This is the last link of a brick-stacking robot: it hangs level from the forearm and carries 500 kg. Datum is its pivot, x forward, y left, z up. The forearm's end, 180 mm wide, has a stub each side for a 60 x 95 x 23 taper bearing, and tilts from 15.5° up to 120° down. A levelling rod parallel to the forearm holds the wrist at x 420, z 360; its 50 mm eye lies at y 176, and its pin runs in two 40 x 68 x 19 bearings to the right.

The tool turns about a vertical axis at x 250. Its reducer bolts on from below at z -203: 250 mm diameter, 204 mm spigot, eight M8 on 230. A wheel of 164 mm diameter above it meshes with a motor 105 mm to the right: 130 mm square, 245 tall, standing at z -120 with a 110 mm spigot and four M8 on 145. The wheel's 80 x 100 x 10 bearing sits in the roof above it, from z -150 up. Cables pass down the tool axis in a 50 mm tube, pressed into the deck. Wet grit; 400 a year.

Fork, gear housing, motor seat and rod arm have to hold their places to each other, so they become one sand casting in ductile iron. Cores form the fork and the motor's bay; the gear room is then bored from below, and the bearing seats from the sides.

The fork straddles the forearm with 4 mm on each side and carries a bearing in each cheek. From there an arm rises to the levelling rod's pin. The load asks 500 x 9.81 x 0.25 = 1.2 kN m about the pivot. The rod's lever is shortest with the forearm 120° down, 184 mm, which makes 6.7 kN in the rod. The link's own weight, some 100 kg with reducer and motor at about x 230, adds 0.2 kN m and brings the rod to 7.9 kN.

Below the deck a 170 mm room leaves the wheel 3 mm all round. Above it the bay is open at the top and to the right, so the motor drops in from above. Such a bay would collect water; five small holes in the deck drain it, and also serve to clamp the casting for machining. The bay's walls are 14 mm; 1° of draft on the outside thins the front one to 10 at its right edge. The deck is 46 thick, and 26 over the gear room.

The model, in build123d:

```python
"""Wrist."""

import math
from collections import defaultdict, namedtuple
from functools import cache
from build123d import *

WRIST_REACH, WRIST_DROP = 250, 300
FRONT_LEVER = (420, 360)  # front levelling rod, from elbow and wrist pivot
FRONT_ROD_Y = 176
DRAFT = 1
PAD = 4
LEAD_IN = 1
PLAY = 0.04
CLAMPING_HOLE = 6.6  # holds a casting on the machine's table
PITCH = {3: 0.5, 4: 0.7, 5: 0.8, 6: 1, 8: 1.25, 10: 1.5, 12: 1.75, 16: 2, 20: 2.5, 24: 3}
TAP_DRILL = {3: 2.5, 4: 3.3, 5: 4.2, 6: 5, 8: 6.8, 10: 8.5, 12: 10.2, 16: 14, 20: 17.5, 24: 21}
Pivot = namedtuple("Pivot", "size pin bore width cup ring seal seal_width neck lip mouth apart boss circle screw screw_length")
LARGE = Pivot("Large", pin=60, bore=95, width=23, cup=17.5, ring=70, seal=85, seal_width=7, neck=67, lip=85, mouth=91, apart=17, boss=134, circle=114, screw=8, screw_length=20)
SMALL = Pivot("Small", pin=40, bore=68, width=19, cup=14.5, ring=50, seal=62, seal_width=7, neck=46, lip=62, mouth=65, apart=17, boss=108, circle=86, screw=6, screw_length=16)
GAP = 4
SLEEVE = 17
SEAL = 8
SPIGOT = 16
WRIST_HALF = 90
ROD_EYE_HALF = 25
Motor = namedtuple("Motor", "frame flange body brake length pilot circle screw shaft reach key key_height keyway rotor o_ring")
WRIST_MOTOR = Motor(130, 12, 165, 210, 245, 110, 145, 8, 24, 55, 8, 7, 3.3, 76, 118)  # 1.8 kW, flange 130
O_RING, O_GROOVE, O_DEPTH = 3.5, 5, 2.7  # squeezed by 23%
Reducer = namedtuple("Reducer", "carrier bore plate disc rear planets length body rim rim_from rim_to circle screws screw crank_radius crank pins")
WRIST_REDUCER = Reducer(184, 76, 20, 12, 58, (60, 70), 72, 250, 250, 34, 72, 230, 8, 8, 62, 18, 40)
Gears = namedtuple("Gears", "module wheel pinion face")
WRIST_GEARS = Gears(2, 80, 25, 22)
WRIST_BEARING = (80, 100, 10)
FLAT = 4  # a casting stands on such flats while its other side is milled
ZERO_PIN = 8  # a gauge with two pins, one in this casting and one in the tool's flange, zeroes the tool's turn
WRIST_SIDE, WRIST_PARTING, WRIST_BOTTOM, WRIST_DECK, WRIST_WALL = 142, 100, -170, -120, 14
FLANGE_T = 25
WRIST_ROOM = 170
WRIST_ROOM_TOP = -150
WRIST_TUBE = 50
WRIST_TUBE_BOSS, WRIST_TUBE_TO = WRIST_DECK - 0.5, WRIST_DECK - 3
DOWN = Rot(180, 0, 0)
LEFT = Rot(-90, 0, 0)
RIGHT = Rot(90, 0, 0)
FORE = Rot(0, 90, 0)
HANGING = (Align.CENTER, Align.CENTER, Align.MAX)
Round = namedtuple("Round", "u v r")  # in an outline: a circle that it wraps
Cut = namedtuple("Cut", "kind places d depth pitch", defaults=[0])


def side(y):
    """Sketch plane of a side view: u is x, v is z."""
    return Plane.XZ.offset(-y)


def plan(z):
    return Plane.XY.offset(z)


def front(x):
    """Sketch plane of a front view: u is y, v is z."""
    return Plane.YZ.offset(x)


def on_side(spot, y, way):
    return Pos(spot[0], y, spot[1]) * way


def lift(place, by):
    return place * Pos(0, 0, by)


def polar(place, circle, angles):
    return [place * Rot(0, 0, angle) * Pos(circle / 2, 0, 0) for angle in angles]


def ring(place, circle, count, start=0):
    return polar(place, circle, [start + 360 * k / count for k in range(count)])


def outline(plane, spots, inset=0):
    """A closed sketch of lines and tangent arcs. Each spot is a corner (u, v, radius) or a Round."""
    if sum(a[0] * b[1] - a[1] * b[0] for a, b in zip(spots, [*spots[1:], spots[0]])) < 0:
        spots = spots[::-1]

    def headings(circles):
        return [math.atan2(v1 - v0, u1 - u0) - math.asin((r1 - r0) / math.hypot(u1 - u0, v1 - v0))
                for (u0, v0, r0), (u1, v1, r1) in zip(circles, [*circles[1:], circles[0]])]

    def touch(circle, heading):
        return circle[0] + circle[2] * math.sin(heading), circle[1] - circle[2] * math.cos(heading)

    ways, circles = headings([spot if isinstance(spot, Round) else (*spot[:2], 0) for spot in spots]), []
    for k, spot in enumerate(spots):
        if not isinstance(spot, Round):
            bend = (ways[k] - ways[k - 1] + math.pi) % math.tau - math.pi
            radius, middle = math.copysign(spot[2], bend), ways[k - 1] + bend / 2
            spot = (spot[0] - radius * math.sin(middle) / math.cos(bend / 2), spot[1] + radius * math.cos(middle) / math.cos(bend / 2), radius)
        circles.append((spot[0], spot[1], spot[2] - inset))
    with BuildSketch(plane) as sketch:
        with BuildLine():
            for k, circle in enumerate(circles):
                sweep = (ways[k] - ways[k - 1]) % math.tau - (math.tau if circle[2] < 0 else 0)
                if circle[2]:
                    ThreePointArc(*(touch(circle, ways[k - 1] + sweep * share) for share in (0, 0.5, 1)))
                Line(touch(circle, ways[k]), touch(circles[(k + 1) % len(circles)], ways[k]))
        make_face()
    return sketch.sketch


def creases(solid):
    """The edges at which faces meet at an angle."""
    beside = defaultdict(list)
    for face in solid.faces():
        for edge in face.edges():
            beside[edge].append(face)
    return [edge for edge, faces in beside.items() if len(faces) == 2 and faces[0].normal_at(edge @ 0.5).get_angle(faces[1].normal_at(edge @ 0.5)) > 25]


def sculpt(profile, across, parting, radius, inset=0):
    """A cast limb: its side view, drafted both ways from the parting, trimmed to its front or top view, with all edges rounded."""
    reach = across.bounding_box()
    with BuildPart() as limb:
        for way, depth in ((1, reach.max.Y - parting), (-1, parting - reach.min.Y)):
            if depth > 0:
                extrude(outline(Plane((0, parting, 0), (1, 0, 0), (0, way, 0)),
                                [spot._replace(v=-way * spot.v) if isinstance(spot, Round) else (spot[0], -way * spot[1], spot[2]) for spot in profile], inset),
                                amount=depth + 1, taper=DRAFT)
        extrude(across, amount=2000, both=True, mode=Mode.INTERSECT)
        fillet(creases(limb.part), radius)
    return limb.part


def boss(place, d, depth, radius=0, mode=Mode.ADD):
    """A drafted round boss whose top face lies at a place."""
    with BuildPart(mode=Mode.PRIVATE) as cone:
        Cone(d / 2 + depth * math.tan(math.radians(DRAFT)), d / 2, depth, align=HANGING)
        if radius:
            fillet(cone.edges().filter_by(GeomType.CIRCLE).sort_by(Axis.Z)[0], radius)
    add(place * cone.part, mode=mode)


def chamfered(profile):
    """The corners (radius, z) of a turned section; a third number chamfers that corner."""
    points = []
    for before, (r, z, *size), after in zip([profile[-1], *profile], profile, [*profile[1:], profile[0]]):
        for other in (before, after) if size else ():
            share = size[0] / math.hypot(other[0] - r, other[1] - z)
            points.append((r + (other[0] - r) * share, z + (other[1] - z) * share))
        points += [] if size else [(r, z)]
    return points


def section(profile):
    """The half section of a turned piece, for a revolve about z."""
    return outline(Plane.XZ, [(r, z, 0) for r, z in chamfered(profile)])


def sleeve(bore, d, z0, z1, edge=0):
    return [(r / 2, z, edge) if edge and r else (r / 2, z) for r, z in ((bore, z0), (d, z0), (d, z1), (bore, z1))]


def cutter(cut):
    """The half section that a cut takes away."""
    r, depth = cut.d / 2, cut.depth
    if cut.kind == "groove":
        return sleeve(cut.d, cut.d + 2 * O_GROOVE, -depth, 0)
    if cut.kind == "tap":
        core, drilled = (cut.d - cut.pitch if cut.pitch else TAP_DRILL[cut.d]) / 2, depth + 3 * (cut.pitch or PITCH[cut.d])
        return [(0, 0), (r, 0), (r, -depth), (core, -depth), (core, -drilled), (0, -drilled)]
    if cut.kind == "cone":
        return [(0, 0), (r, 0), (r, -depth), (0, -depth - 0.6 * r)]
    if cut.kind == "lead":
        return [(0, 0), (r + LEAD_IN, 0), (r, -LEAD_IN), (0, -LEAD_IN)]
    if cut.kind == "seat":
        return [(0, 0), (r + LEAD_IN, 0), (r, -LEAD_IN), (r, -depth), (0, -depth)]
    return sleeve(0, cut.d, -depth, 0)


def machine(cuts):
    """Takes holes, seats and grooves out of the piece being built."""
    for cut in cuts:
        with BuildPart(mode=Mode.PRIVATE) as tool:
            revolve(section(cutter(cut)), Axis.Z)
        with Locations(*cut.places):
            add(tool.part, mode=Mode.SUBTRACT)


def groove(face, o_ring):
    return Cut("groove", [face], o_ring + O_RING - O_GROOVE, O_DEPTH)


def stack(pivot, rows):
    """Length of the spacers and bearings on a pin. A pivot's seat is the face of the eye that holds the pin, with z along the pin."""
    return SLEEVE + rows * pivot.width + (rows - 1) * pivot.apart


def cap_face(seat, pivot, rows):
    return lift(seat, stack(pivot, rows) + SPIGOT)


def cap_screws(face, pivot):
    return ring(face, pivot.circle, 4, 45)


def pivot_boss(seat, pivot, rows, d=0, parting=None):
    """It is drafted toward its cap, or both ways from a parting."""
    top, slope = stack(pivot, rows) + SPIGOT, math.tan(math.radians(DRAFT))
    if parting is None:
        return boss(cap_face(seat, pivot, rows), d or pivot.boss, top - GAP, 3)
    waist = min(abs(parting - seat.position.Y), top - 1)
    r = pivot.boss / 2 + slope * max(top - waist, waist - GAP)
    with BuildPart(mode=Mode.PRIVATE) as cones:
        revolve(outline(Plane.XZ, [(0, GAP, 0), (r - slope * (waist - GAP), GAP, 3), (r, waist, 0), (r - slope * (top - waist), top, 0), (0, top, 0)]), Axis.Z)
    add(seat * cones.part)


def housing_cuts(seat, pivot, rows, screws=None):
    """The first cup stops on a step: with its back in a fork's cheek, with its front in a pair."""
    face, step = cap_face(seat, pivot, rows), SLEEVE + (rows - 1) * (pivot.width - pivot.cup)
    seal_top = SEAL_AT + SEAL + 1 if rows > 1 else step
    cage_room = [Cut("bore", [lift(seat, step)], pivot.mouth, step - seal_top)] if rows > 1 else []
    return [Cut("seat", [face], pivot.bore, stack(pivot, rows) + SPIGOT - step), *cage_room, Cut("bore", [lift(seat, seal_top)], pivot.seal, seal_top - SEAL_AT),
            Cut("core", [lift(seat, SEAL_AT)], pivot.ring + 5, SEAL_AT),
            screws or Cut("tap", cap_screws(face, pivot), pivot.screw, pivot.screw_length)]


def fork(spot, y, half):
    """The two seats of a forked pivot."""
    return [on_side(spot, y + half, LEFT), on_side(spot, y - half, RIGHT)]


SEAL_AT = SLEEVE - SEAL - 2
WRIST_SEATS = fork((0, 0), 0, WRIST_HALF)
WRIST_TOP_SEAT = on_side(FRONT_LEVER, FRONT_ROD_Y - ROD_EYE_HALF, RIGHT)


def gear_distance(gears):
    return gears.module * (gears.wheel + gears.pinion) / 2


def motor_screws(face, motor):
    return ring(face, motor.circle, 4, 45)


def motor_cuts(face, motor, pilot_depth, screws):
    return [Cut("seat", [face], motor.pilot, pilot_depth), groove(face, motor.o_ring), screws]


def case_screws(output, reducer, at):
    """The ring of screws in a reducer's rim; at is their distance from its output face, along that place's z."""
    return ring(lift(output, at), reducer.circle, reducer.screws, 180 / reducer.screws)


FLANGE_AXIS = Pos(WRIST_REACH, 0, 0)
WRIST_OUTPUT = FLANGE_AXIS * Pos(0, 0, FLANGE_T - WRIST_DROP)
NECK_FACE = lift(WRIST_OUTPUT, WRIST_REDUCER.length) * DOWN
WRIST_ROOF = FLANGE_AXIS * Pos(0, 0, WRIST_ROOM_TOP) * DOWN
NECK_PILOT = WRIST_REDUCER.carrier + 20
WRIST_MOTOR_FACE = FLANGE_AXIS * Rot(0, 0, -90) * Pos(gear_distance(WRIST_GEARS), 0, WRIST_DECK)
WRIST_PROFILE = [Round(0, 0, LARGE.boss / 2 + 1), (110, WRIST_BOTTOM, 40), (385, WRIST_BOTTOM, 28), (385, 10, 80), (432, 120, 80), (432, 270, 200),
                 Round(*FRONT_LEVER, SMALL.boss / 2 - 1), (325, 300, 80), (85, 80, 120)]
WRIST_FRONT_VIEW = [(WRIST_SIDE, -300, 0), (WRIST_SIDE, 500, 0), (68, 500, 0), (68, 295, 80), (-WRIST_SIDE, 78, 30), (-WRIST_SIDE, -300, 0)]
WRIST_BAY = [(85, 200, 0), (85, WRIST_DECK - PAD, 45), (385 - WRIST_WALL, WRIST_DECK - PAD, 15), (385 - WRIST_WALL, 14, 90), (432 - WRIST_WALL, 124, 70),
             (432 - WRIST_WALL, 285, 20), (300, 300, 0)]
WRIST_CLAMPING, WRIST_DECK_CLAMPING = [(190, 90), (275, 145), (350, 215)], [(135, -95), (135, 95), (122, -45), (122, 45), (345, -105)]  # the latter drain the bay
WRIST_PADS = [WRIST_CLAMPING[1], (175, -90)]
WRIST_NIPPLES = [FLANGE_AXIS * Pos(way * 50, 40, WRIST_DECK - PAD) for way in (-1, 1)]
WRIST_CUTS = [
    *(cut for seat in WRIST_SEATS for cut in housing_cuts(seat, LARGE, 1)), *housing_cuts(WRIST_TOP_SEAT, SMALL, 2),
    Cut("seat", [NECK_FACE], NECK_PILOT, PAD),
    Cut("bore", [lift(NECK_FACE, -PAD)], WRIST_ROOM, WRIST_ROOM_TOP - NECK_FACE.position.Z - PAD),
    Cut("seat", [WRIST_ROOF], WRIST_BEARING[1] + PLAY / 2, WRIST_BEARING[2]),
    Cut("bore", [lift(WRIST_ROOF, -WRIST_BEARING[2])], WRIST_BEARING[1] - 6, 1),
    Cut("seat", [lift(WRIST_ROOF, -WRIST_BEARING[2] - 1)], WRIST_TUBE, WRIST_TUBE_TO - WRIST_ROOM_TOP - WRIST_BEARING[2] - 1),
    Cut("ream", [lift(NECK_FACE, -16) * Pos(WRIST_REDUCER.rim / 2 + 0.5, 0, 0) * FORE], ZERO_PIN, 12),
    Cut("tap", case_screws(WRIST_OUTPUT * DOWN, WRIST_REDUCER, -WRIST_REDUCER.length), 8, 15),
    *motor_cuts(WRIST_MOTOR_FACE, WRIST_MOTOR, 8, Cut("tap", motor_screws(WRIST_MOTOR_FACE, WRIST_MOTOR), 8, 16)),
    Cut("core", [lift(WRIST_MOTOR_FACE, -8)], 62, 60),
    Cut("thread", WRIST_NIPPLES, 8, WRIST_DECK - PAD - WRIST_ROOM_TOP + 4),
    Cut("drill", [on_side(spot, WRIST_SIDE + PAD, LEFT) for spot in WRIST_CLAMPING], CLAMPING_HOLE, 2 * WRIST_WALL),
    Cut("drill", [Pos(*spot, WRIST_DECK) for spot in WRIST_DECK_CLAMPING], CLAMPING_HOLE, WRIST_DECK - WRIST_BOTTOM + PAD)]


@cache
def wrist_casting():
    with BuildPart() as wrist:
        add(sculpt(WRIST_PROFILE, outline(front(0), WRIST_FRONT_VIEW), WRIST_PARTING, 20))
        # the bay for the motor is open upward and to the right; the fork takes the forearm
        extrude(outline(side(WRIST_SIDE - WRIST_WALL), WRIST_BAY), amount=400, dir=(0, -1, 0), mode=Mode.SUBTRACT)
        extrude(outline(front(300), [(-200, WRIST_DECK + 10, 0), (-135, WRIST_DECK + 10, 30), (62, 290, 0), (-200, 290, 0)]), amount=200, dir=(1, 0, 0),
                mode=Mode.SUBTRACT)
        extrude(outline(side(0), [(-120, -110, 0), (60, -110, 30), (110, -60, 30), (110, 200, 0), (-120, 200, 0)]), amount=WRIST_HALF + GAP, both=True,
                mode=Mode.SUBTRACT)
        for seat in WRIST_SEATS:
            pivot_boss(seat, LARGE, 1)
        pivot_boss(WRIST_TOP_SEAT, SMALL, 2, parting=WRIST_PARTING)
        split(bisect_by=plan(FRONT_LEVER[1] + SMALL.boss / 2 - FLAT / 2), keep=Keep.BOTTOM)
        with BuildSketch(*(Plane(on_side(spot, WRIST_SIDE - 2, LEFT)) for spot in WRIST_PADS)):  # for hose brackets
            RectangleRounded(50, 70, 12)
        extrude(amount=6, taper=20)
        boss(NECK_FACE, WRIST_REDUCER.rim, 45)
        with BuildSketch(Plane(WRIST_MOTOR_FACE)):
            RectangleRounded(WRIST_MOTOR.frame + 6, WRIST_MOTOR.frame + 6, 16)
        extrude(amount=-78)
        boss(lift(FLANGE_AXIS, WRIST_TUBE_BOSS), WRIST_TUBE + 20, PAD)
        with Locations(FLANGE_AXIS * Pos(0, 0, WRIST_DECK)):
            Cylinder(WRIST_TUBE / 2 - 3, 100, align=HANGING, mode=Mode.SUBTRACT)
    return wrist.part


casting = wrist_casting()
cuts = WRIST_CUTS

with BuildPart() as piece:
    add(casting)
    machine(cuts)

result = piece.part
```
